A plastic foot slides along the outside of a steel arm, and a thin spring leg follows it on the inside. One small part must join foot and leg through the arm's slot and keep both on the arm. Depths are from the arm's outer face, inward.

- Arm: 0.8 mm thick, slot 2.4 mm wide; it must slide freely.
- Foot: its tongue fills the slot to 0.8 mm deep, with a 1.3 mm hole. Beyond the face, going outward, the hole is 1.1 mm and 2.4 mm deep.
- Spring leg: 0.08 mm thick, 3.8 mm wide, with a 1.75 mm square eye of 0.5 mm corner radius. It must not turn or rattle, nor rub on the arm.
- Behind the leg, 0.7 mm is free before a moving plunger.
- Load: under 1 N from the leg, plus side knocks.
- Nothing may show on the foot's outside.
- 40,000 a year.

The fastening has to be blind in the foot and tight in a foil-thin eye. A cold-headed brass stud does both: its neck is staked into the eye, and its pin is pressed into the foot.

The neck, once staked, fills the 1.75 mm square, so the leg can't turn. Beside it the staked metal forms a collar 2.1 mm across and 0.2 mm high. The collar seats on the tongue, which holds the leg 0.2 mm off the arm and leaves the arm free to slide.

The pin is 1.2 mm, slips through the tongue's 1.3 mm hole and bites into the 1.1 mm one for 2.2 mm, helped by a knurl. Its end has a 0.2 mm chamfer to start it.

The head is 3.6 mm across, 0.6 mm wider than the slot on each side, so it can't pull through. It is only 0.5 mm high, to pass the plunger, and its rim is rounded 0.4 mm.

The part in CadQuery (millimetres):

```python
"""Guide stud, drawn as staked. z = 0 is the arm's outer face, and z points outward, into the foot: the brief's depths run toward -z.

The yoke is the spring leg: its eye is staked fast between the stud's head and its collar.
"""

import cadquery as cq

ARM_T = 0.8
STUD_HEAD_D, STUD_HEAD_H, STUD_EDGE_R = 3.6, 0.5, 0.4
STUD_PIN_D, STUD_PIN_L, STUD_LEAD = 1.2, 2.2, 0.2  # this much is knurled, and pressed into the foot
STUD_NECK_D, EYE_PLAY, EYE_R = 1.6, 0.15, 0.5  # a neck centres the yoke's square eye, and fills it when staked
COLLAR_D, SLIDE_PLAY = 2.1, 0.2  # the staked collar seats on the tongue, and holds the yoke so far off the arm
YOKE_T = 0.08
UNDER_HEAD = ARM_T + SLIDE_PLAY + YOKE_T
EYE_W = STUD_NECK_D + EYE_PLAY

eye = cq.Sketch().rect(EYE_W, EYE_W).vertices().fillet(EYE_R)

stud = (
    cq.Workplane("XY", origin=(0, 0, -UNDER_HEAD - STUD_HEAD_H))
    .circle(STUD_HEAD_D / 2)
    .extrude(STUD_HEAD_H)
    .faces("<Z")
    .edges()
    .fillet(STUD_EDGE_R)
    .faces(">Z")
    .workplane()
    .placeSketch(eye)
    .extrude(YOKE_T)
    .faces(">Z")
    .workplane()
    .circle(COLLAR_D / 2)
    .extrude(SLIDE_PLAY)
    .faces(">Z")
    .workplane()
    .circle(STUD_PIN_D / 2)
    .extrude(ARM_T + STUD_PIN_L)
    .faces(">Z")
    .edges()
    .chamfer(STUD_LEAD)
)

result = stud
```
